A small hand-operated toggle clamp holds a plastic housing in a laminate nest, and it has to stand 13 mm above the nest's top so that its arm meets the work at the right height. Taking the line between two M5 threads in the nest, at ±24 mm, as datum: the nest is 12 mm thick, its edge is 15 mm in front and the work's pocket begins 25 mm behind; the clamp's foot is 30 mm wide, reaches 14 mm forward and 9 mm back, and has two M3 screws at ±11 mm on the same line. The operator may pull with 50 N on the handle, 46 mm above the nest, and 300 are needed each year.

This is a spacer that must pass the operator's pull into laminate without loosening. A plain block milled from 6061-T6 bar does it: 66 x 28 x 13 mm.

The 28 mm depth supports the whole foot of the clamp and stays 1 mm inside the nest's edge and 11 mm clear of the pocket. It also gives the screws a lever. 50 N at 46 mm is 2.3 N m; about the block's edge, 14 mm from the screws, that is 164 N, or 82 N for each M5.

The M5 heads are sunk 7 mm, which leaves 6 mm of metal under them and brings a 16 mm screw 10 mm into the nest. Their counterbores begin 19 mm from the middle, and the clamp's foot ends at 15 mm, so a key reaches them with the clamp in place. The 66 mm length leaves 4 mm of wall outside them.

The M3 threads go right through.

CAD program (build123d, mm):

```python
"""Clamp block."""

from build123d import *

CLEAR = {3: 3.4, 4: 4.5, 5: 5.5, 8: 9, 10: 11}
SINK = {3: (6.5, 3.2), 4: (8, 4.2), 5: (10, 5.2)}  # counterbore, its depth
UP = Rot(0, 0, 0)
CUT = Mode.SUBTRACT


def grid(xs, ys):
    return [(x, y) for x in xs for y in ys]


def pair(half, middle=0):
    return (middle - half, middle + half)


def on(way, level, points):
    """Spots on the face that looks along way; points give the two other coordinates, in the order x, y, z."""
    axis = [round(abs(c)) for c in Plane(way).z_dir].index(1)
    return [Pos(*p[:axis], level, *p[axis:]) * way for p in points]


def within(frames, spots=(UP,), lift=0):
    """The spots in each of the frames, lifted along their own axis."""
    frames, spots = ([v] if isinstance(v, Location) else v for v in (frames, spots))
    return [f * s * Pos(0, 0, lift) for f in frames for s in spots]


CLAMP_BLOCK = (66, 28, 13)
CLAMP_BLOCK_HOLES = grid(pair(24), [0])
TOGGLE_HOLES = grid(pair(11), [0])


def pad(xs, ys, zs, r=0, mode=Mode.ADD, at=UP):
    """A block between the given faces, its upright corners rounded."""
    with BuildSketch(Plane(at).offset(min(zs))) as outline:
        with Locations((sum(xs) / 2, sum(ys) / 2)):
            size = abs(xs[1] - xs[0]), abs(ys[1] - ys[0])
            RectangleRounded(*size, r) if r else Rectangle(*size)
    extrude(outline.sketch, abs(zs[1] - zs[0]), mode=mode)


def rod(d, zs, at=UP, mode=Mode.ADD):
    with Locations(*within(at, lift=zs[0])):
        Cylinder(d / 2, zs[1] - zs[0], align=(Align.CENTER, Align.CENTER, Align.MIN), mode=mode)


def hole(spots, d, depth, lead=0):
    rod(d, (-depth, 0), spots, CUT)
    if lead:
        with Locations(*within(spots, lift=-lead)):
            Cone(d / 2, d / 2 + lead, lead, align=(Align.CENTER, Align.CENTER, Align.MIN), mode=CUT)


def counterbored(spots, m, thickness, sink=None):
    hole(spots, CLEAR[m], thickness)
    hole(spots, SINK[m][0], sink or SINK[m][1])


with BuildPart() as p:
    w, l, h = CLAMP_BLOCK
    pad(pair(w / 2), pair(l / 2), (0, h), 1)
    counterbored(on(UP, h, CLAMP_BLOCK_HOLES), 5, h, 7)
    hole(on(UP, h, TOGGLE_HOLES), 3, h)

result = p.part
```
